**Job:** join a spectacle rim to the blue wire that leads back to the hinge. It is in plain view.

**Datum:** the point where the collar's axis meets the rim's outer face.
- Rim: 316 stainless, outer face 2 mm wide, bent there to a radius of 6.9 mm. The face points 29° above the collar's axis.
- Wire: 1.1 mm hard spring wire on the axis, its end 1.8 mm from the datum. Two flats, 0.8 mm across, lie 0.4 to 1.4 mm from that end. Heat would soften it.

**Load:** 0.6 N sideways at the ear, about 105 mm behind: 63 N mm about a vertical axis.

**Surroundings:** sweat, daily handling.

**Quantity:** 40,000 a year.

One end can be welded and the other can't, so the collar has a solid foot and a hollow mouth. It is turned from 316 rod on an automatic lathe.

The mouth is drilled 1.15 mm and 2.3 mm deep. The wire goes in 2 mm, which leaves 0.3 mm under its end so that a jig can set the length. The wall is then crimped cold onto the flats, and the wire keeps its hardness.

Outside, three ribs 3 mm across at a pitch of 1.1 mm run down to a 2 mm neck, as wide as the rim's face. The neck is the weakest section: 63 N mm over 0.785 mm³ is 80 MPa. The foot is milled at 29° to a radius of 6 mm. That is slightly tighter than the rim's bend, so the foot lands on its edges with about 0.01 mm of gap to weld over. On its axis the collar is 3.8 mm long.

CAD program (CadQuery, mm):

```python
"""End collar."""

from math import cos, radians, sin, tan
import cadquery as cq

SOCKET_PLAY = 0.05
BLUE_D = 1.1
COLLAR_D, RIBS, RIB_PITCH, RIB_DEPTH = 3.0, 3, 1.1, 0.25
END_COLLAR_L = 3.8
COLLAR_NECK_D = 2.0
COLLAR_SOCKET, COLLAR_SEAT_R = 2.3, 6  # the seat is coped to the rim's bend
END_MITRE = 29  # the angle of the collar's mitre on the rim


def drill_point(d):
    return d / 2 / tan(radians(59))


def socket(d, mouth, depth):
    """A drilled socket on the z axis for a wire of diameter d."""
    r = (d + SOCKET_PLAY) / 2
    return (
        cq.Workplane("XZ")
        .polyline([(0, mouth), (0, mouth - depth - drill_point(2 * r)), (r, mouth - depth), (r, mouth)])
        .close()
        .revolve(360, (0, 0), (0, 1))
    )


def collar_outline(length):
    """The crests and roots of the ribs as (radius, z), from the mouth toward the rim."""
    return [(COLLAR_D / 2 - RIB_DEPTH * (i % 2 == 0), length - i * RIB_PITCH / 2) for i in range(2 * RIBS + 1)]


length = END_COLLAR_L
angle = radians(END_MITRE)

ribs, neck = collar_outline(length), COLLAR_NECK_D / 2
root, last = ribs[-1]

profile = cq.Workplane("XZ").moveTo(*ribs[0])
for i in range(RIBS):
    profile = profile.threePointArc(ribs[2 * i + 1], ribs[2 * i + 2])
profile = (
    profile.lineTo(neck, last - root + neck)
    .lineTo(neck, -1)
    .lineTo(0, -1)
    .lineTo(0, length)
    .close()
)

rim = (
    cq.Workplane("XZ")
    .center(-COLLAR_SEAT_R * sin(angle), -COLLAR_SEAT_R * cos(angle))
    .circle(COLLAR_SEAT_R)
    .extrude(COLLAR_D, both=True)
)

result = (
    profile.revolve(360, (0, 0), (0, 1))
    .cut(socket(BLUE_D, length, COLLAR_SOCKET))
    .cut(rim)
)
```
